Carries a product holder and its air clamps on a robot's moving table. 200 a year. Datum: x 0 the robot's middle, y 0 the fixture's middle, underside z 0, x right, mm.

Below:
- Supports: M4, x 15/55, y −46/66
- Push cylinder: M4 (24,0), (54,0); its post, x 76–93, y ±22, rises through and moves 10 left
- Cylinder hangers: M3, x −26/125, y 83/91
- Reed switches: M3, x −2.5/11.5/87.5/101.5, y 85
- Valves: M3, x 120, y −34/−8/28; air M5 (120,38), O-ring 6 × 1.5; knobs right of x 130, y 2/30
- Cable carrier: M3, x −29.5/−20.5, y −57
- Table screws needing a key: x −5/11, y −17/37

Edges, y ±96:
- 9 mm rails, centred x 57, z 4: seven M3, pitch 20; front stop M4, x 131.5

Above:
- Holder: M3 (−6,−58), (48,−58), (2,88), (44,88); dowels 4 (46,±30); sensor M6 × 0.75 (20,38)
- Air elbow for the valves: M5 (120,38); its 4 mm tube rises through the plate at about (88,43)

Load: 200 N down at y −80.

Almost everything on the fixture hangs from or stands on this plate, so it is one piece of 8 mm 6061-T6, 173 × 192 mm without its ear. It is milled on a vacuum plate, and the rails' threads are cut in its edges with a jig.

A 200 N push at y −80 lies 34 mm outside the supports' screws. With about 80 mm of sound width there, the stress is 200 × 34/(80 × 64/6) = 8 MPa. The thickness is set by the edge threads instead: an M3 in 8 mm leaves 2.5 on each side. The 9 mm rails stand 0.5 proud above and below.

A 42 × 126 window lets the pusher's post through and, behind it, the tube that feeds the valves. The right edge is cut back 11 mm so that fingers reach the valve knobs. A small ear on the left puts metal round the cable carrier's outer thread.

Heads of the screws from above are sunk, so the holder lies flat. Air passes through the plate; a 1.15 mm deep seat squeezes the O-ring.

The part in FreeCAD (millimetres):

```python
"""Fixture plate."""

import math

import FreeCAD as App
import Part
from FreeCAD import Vector


def grid(us, vs):
    return [(u, v) for u in us for v in vs]


def both(half, middle=0):
    return middle - half, middle + half


def shifted(points, du=0, dv=0):
    return [(u + du, v + dv) for u, v in points]


THREAD_PITCH = {3: 0.5, 4: 0.7, 5: 0.8, 6: 1, 8: 1.25}
CLEARANCE = {3: 3.4, 4: 4.5, 5: 5.5, 6: 6.6, 8: 9}
COUNTERBORE = {3: 6.5, 4: 8, 5: 9.5, 6: 11}
SUNK = {3: 3.5, 4: 4.5, 5: 5.5, 6: 6.5}
LEAD_IN = 0.4
DOWEL_TIGHT = 3.98
RAILS = {15: (15, 10, 40, 4.5, 16, 4, 32, 42.1, 26.7, 20, 25, 4), 12: (12, 8, 25, 4.5, 13, 3, 27, 34.7, 21.7, 15, 20, 3.5), 9: (9, 6.5, 20, 3.5, 10, 2, 20, 39.9, 29.9, 16, 15, 3),
         "12 long": (12, 8, 25, 4.5, 13, 3, 27, 45.4, 32.4, 20, 20, 3.5)}
CARRIAGE_MID = 8
SADDLE_SPAN = 57
SADDLE_SCREW_U = 27
SADDLE_V = (CARRIAGE_MID - SADDLE_SPAN, -33), both(SADDLE_SPAN, CARRIAGE_MID)  # the first pair places the table's screws, measured from x 44; the second is not used here
Y_COVER_X = 52
TABLE_Y = 34
FIXTURE_Y = 24
FIXTURE_T = 8
FIXTURE_X = (-31, 142)
FIXTURE_HALF = 96
WINDOW = 65, 107, -75, 51
SPARE_THREADS = grid((126, 136), (-74, -66))
RISER_X = 35
RISER_Y = (-46, 66)
RISER_SCREW_X = both(20)
FRAME_RAIL_X = 57
FRAME_RAIL_L = 140
RAIL_STOP_X = FRAME_RAIL_X + FRAME_RAIL_L / 2 + 4.5
FRAME_STROKE = 90
SLIDER = (35, 17)
SLIDER_X = 4.5
RODLESS_CAP, HANGER_T, HANGER_SCREW_Y = 10, 6, (83, 91)
RODLESS_X = SLIDER_X - SLIDER[0] / 2 - RODLESS_CAP, SLIDER_X + FRAME_STROKE + SLIDER[0] / 2 + RODLESS_CAP
REED_AT = grid((SLIDER_X, SLIDER_X + FRAME_STROKE), [85])
REED_SCREWS = grid(both(7), [0])
HANGER_X = RODLESS_X[0] - HANGER_T / 2, RODLESS_X[1] + HANGER_T / 2
NEST_SCREWS = grid((-6, 48), [-58])
NEST_WALL_SCREWS = grid((2, 44), [88])
NEST_SENSOR_AT = (20, 38)
NEST_DOWELS = grid([46], both(30))
TABLE_KEY_HOLES = grid([Y_COVER_X + v - CARRIAGE_MID for v in SADDLE_V[0]], both(SADDLE_SCREW_U, TABLE_Y - FIXTURE_Y))  # let a key down to the table's screws
TWIN_SCREWS = grid((24, 54), [0])
VALVE_X, VALVE_SCREW_Y, VALVE_FEED_Y = 120, (-34, -8, 28), 38
FEED_SEAT = (9, 1.15)
END_LINK_SCREWS = grid([19], both(4.5))
Y_CARRIER_X, Y_CARRIER_PINS = -25, (4, -52)


def top(points, z):
    return [App.Placement(Vector(x, y, z), App.Rotation()) for x, y in points]


def under(points, z):
    return [App.Placement(Vector(x, y, z), App.Rotation(Vector(1, 0, 0), 180)) for x, y in points]


def front(points, y):
    return [App.Placement(Vector(x, y, z), App.Rotation(Vector(1, 0, 0), 90)) for x, z in points]


def back(points, y):
    return [App.Placement(Vector(x, y, z), App.Rotation(Vector(1, 0, 0), -90)) for x, z in points]


def rail_holes(size, length):
    pitch = RAILS[size][2]
    count = int((length - 12) // pitch) + 1
    return [((k - (count - 1) / 2) * pitch, 0) for k in range(count)]


def outline(*corners):
    """A polygon; a corner's third number is its radius."""
    points = [Vector(u, v, 0) for u, v, radius in corners]
    arcs = []
    for k, point in enumerate(points):
        radius = corners[k][2]
        to_last = (points[k - 1] - point).normalize()
        to_next = (points[(k + 1) % len(points)] - point).normalize()
        inward = (to_last + to_next).normalize()
        half_angle = to_last.getAngle(to_next) / 2
        reach = radius / math.tan(half_angle)
        arcs.append((point + to_last * reach,
                     point + inward * (radius / math.sin(half_angle) - radius),
                     point + to_next * reach))
    edges = []
    for k, arc in enumerate(arcs):
        edges.append(Part.LineSegment(arcs[k - 1][2], arc[0]).toShape())
        edges.append(Part.Arc(*arc).toShape())
    return Part.Face(Part.Wire(edges))


def window(u0, u1, v0, v1, radius):
    return outline((u0, v0, radius), (u1, v0, radius), (u1, v1, radius), (u0, v1, radius))


def turned(*profile):
    """A solid of revolution from (diameter, z) corners."""
    points = [Vector(d / 2, 0, z) for d, z in profile]
    face = Part.Face(Part.makePolygon(points + points[:1]))
    return face.revolve(Vector(0, 0, 0), Vector(0, 0, 1), 360)


def sink(part, places, *profile):
    tool = turned((0, 0), *profile, *([(0, profile[-1][1])] if profile[-1][0] else []))
    return part.cut([tool.transformed(place.toMatrix()) for place in places])


def drilled(part, places, diameter, depth):
    return sink(part, places, (diameter, 0), (diameter, -depth))


def clearance(part, places, size, depth):
    return drilled(part, places, CLEARANCE[size], depth)


def counterbored(part, places, size, depth):
    head = SUNK[size]
    return sink(part, places, (COUNTERBORE[size], 0), (COUNTERBORE[size], -head), (CLEARANCE[size], -head), (CLEARANCE[size], -depth))


def tapped(part, places, size, depth):
    """The thread at its major diameter; the tap drill runs on three pitches."""
    core, floor = round(size - THREAD_PITCH[size], 1), depth + 3 * THREAD_PITCH[size]
    return sink(part, places, (size, 0), (size, -depth), (core, -depth), (core, -floor), (0, -floor - 0.18 * core))


def reamed(part, places, diameter, depth):
    """An H7 seat with its lead-in."""
    return sink(part, places, (diameter + 2 * LEAD_IN, 0), (diameter, -LEAD_IN), (diameter, -depth))


Y_LINK_SCREWS = [(Y_CARRIER_X + dx, Y_CARRIER_PINS[1] + dy - FIXTURE_Y) for dy, dx in END_LINK_SCREWS]

(x0, x1), half = FIXTURE_X, FIXTURE_HALF
plate = outline((x0, -half, 2), (x1, -half, 2), (x1, -59, 2), (x1 - 11, -59, 5.5), (x1 - 11, 59, 5.5), (x1, 59, 2), (x1, half, 2), (x0, half, 2), (x0, -50, 2), (x0 - 5, -56, 2), (x0 - 5, -70, 2), (x0, -76, 6)).extrude(Vector(0, 0, FIXTURE_T))
plate = plate.cut(window(*WINDOW, 5.5).extrude(Vector(0, 0, FIXTURE_T)))
plate = counterbored(plate, top(shifted(grid(RISER_SCREW_X, RISER_Y), RISER_X) + TWIN_SCREWS, FIXTURE_T), 4, FIXTURE_T)
plate = counterbored(plate, top(grid(HANGER_X, HANGER_SCREW_Y) + grid([VALVE_X], VALVE_SCREW_Y), FIXTURE_T), 3, FIXTURE_T)
plate = tapped(plate, top(NEST_SCREWS + NEST_WALL_SCREWS + Y_LINK_SCREWS + SPARE_THREADS, FIXTURE_T), 3, FIXTURE_T)
plate = tapped(plate, under([hole for at in REED_AT for hole in shifted(REED_SCREWS, *at)], 0), 3, 5)
plate = tapped(plate, top([(VALVE_X, VALVE_FEED_Y)], FIXTURE_T), 5, FIXTURE_T)  # the air goes through the plate to the valves
plate = drilled(plate, under([(VALVE_X, VALVE_FEED_Y)], 0), *FEED_SEAT)
plate = clearance(plate, top(TABLE_KEY_HOLES, FIXTURE_T), 4, FIXTURE_T)
plate = reamed(plate, top(NEST_DOWELS, FIXTURE_T), DOWEL_TIGHT, FIXTURE_T)
plate = drilled(plate, top([NEST_SENSOR_AT], FIXTURE_T), 6, FIXTURE_T)  # M6 x 0.75, for the presence sensor
holes = shifted(rail_holes(9, FRAME_RAIL_L), FRAME_RAIL_X, FIXTURE_T / 2)
plate = tapped(plate, front(holes, -half) + back(holes, half), 3, 6)
plate = tapped(plate, front([(RAIL_STOP_X, FIXTURE_T / 2)], -half), 4, 10)

result = plate.removeSplitter()
Part.show(result)
```
